- Closes the far end of a truck's load bed, so that a lashed load of up to 3000 kg cannot slide off sideways in a bend.
- The bed is a 12 mm steel plate, 800 wide.
- Guards of 6 mm sheet stand along both sides, inner faces 800 apart, and rise 408 above it. They run past the stop.
- Load: half the load's weight, 15 kN, level, up to 200 above the bed.
- It must also offer a lashing point near each guard, for hooks that need a 35 opening and pull up to 20 kN.
- Nothing may stand above the guards.
- Outdoors, with knocks from steel loads.
- 20 a year.

A plain upright plate does both jobs. It is 800 wide and fits between the guards, so it is welded along three edges and they hold its ends.

I make it 250 high, 50 above the highest push. If the guards gave no help, 15 kN at its top edge would bend the foot with 3.75 kN m. A 12 mm plate 800 wide then sees 195 MPa. S355 leaves a factor of 1.8, and the guards add to that.

The lashing points are 40 mm holes, 80 from each end and 50 below the top edge. The 30 mm of plate above a hole takes 20 kN at 20,000 / (2 × 30 × 12) = 28 MPa in shear. Holes in the plate save separate eyes that a load could knock off.

A hook that pulls level, toward the load, is harder on the plate. Two of them, 200 up, would bend the foot alone with 8 kN m. That gives 417 MPa, which is past the yield of S355, so here the welds to the guards are needed, over the stop's full height. Between the guards each pull has a lever of only 80, and bends the plate with 1.6 kN m. Across a hole 210 mm of its height is left, which sees 1,600,000 / (210 × 12² / 6) = 317 MPa. That is a factor of 1.1, before the foot takes its share.

Outline and holes are laser-cut, and nothing is folded.

The model, in CadQuery:

```python
"""Bed stop, drawn lying flat: x runs across the bed, and y up from its top face."""

import cadquery as cq

BED_W = 800
BED_STOP_H = 250
LASHING_T = 12
LASHING_HOLE = 40
SIDES = (-1, 1)

result = (
    cq.Workplane("XY")
    .box(BED_W, BED_STOP_H, LASHING_T, centered=(True, False, False))
    .pushPoints([(s * (BED_W / 2 - 80), BED_STOP_H - 50) for s in SIDES])
    .circle(LASHING_HOLE / 2)
    .cutThruAll()
)
```
